Distance sensors hang under a gantry beam and look down at the panels. Each has an M8 stud 9 mm long in the middle of a round foot of 24 mm, and weighs 110 g. The beam's underside is a painted steel tube with a 4 mm wall, flat for 142 mm to either side of its centreline; the sensor's axis lies 65 mm from that line. The tube must not be drilled, because it has to stay closed against damp. We need a mount that gives the stud a full thread and survives the shaking of a one-tonne carriage running above. Sensors are changed from below with one spanner. Annual quantity: 36.

The tube may not be drilled, and its wall would be too thin for a thread anyway, so the thread goes into a pad welded on from outside.

It is 10 mm thick: the 9 mm stud engages fully and stops 1 mm short of the tube, so the sensor's foot pulls up tight instead of the stud bottoming. The M8 hole goes right through, which is easy to tap, and the tube's wall closes it behind. Only the ends are welded, so the two long edges get a bead of paintable sealant before the beam is painted, to keep damp out from under the pad.

The pad is 110 x 40 mm with 4 mm corners. The 24 mm foot sits fully on it with 8 mm to spare at each side, and the end welds lie 55 mm from the thread. A sensor of 110 g hardly loads it. I cut the outline by laser from S235, to match the tube for welding, then drill and tap the hole. The thread is masked when the beam is painted.

The part in CadQuery (millimetres):

```python
"""Sensor pad."""

import cadquery as cq

SENSOR_PAD = (110, 40, 4, 10)


def plate(size, *patterns):
    """A flat piece: size is (length, width, corner radius, thickness), each pattern (points, hole diameter)."""
    length, width, r, thickness = size
    part = (
        cq.Workplane("XY")
        .box(length, width, thickness, centered=(True, True, False))
        .edges("|Z")
        .fillet(r)
    )
    for points, d in patterns:
        part = part.cut(cq.Workplane("XY").pushPoints(points).circle(d / 2).extrude(thickness))
    return part


result = plate(SENSOR_PAD, ([(0, 0)], 8))
```
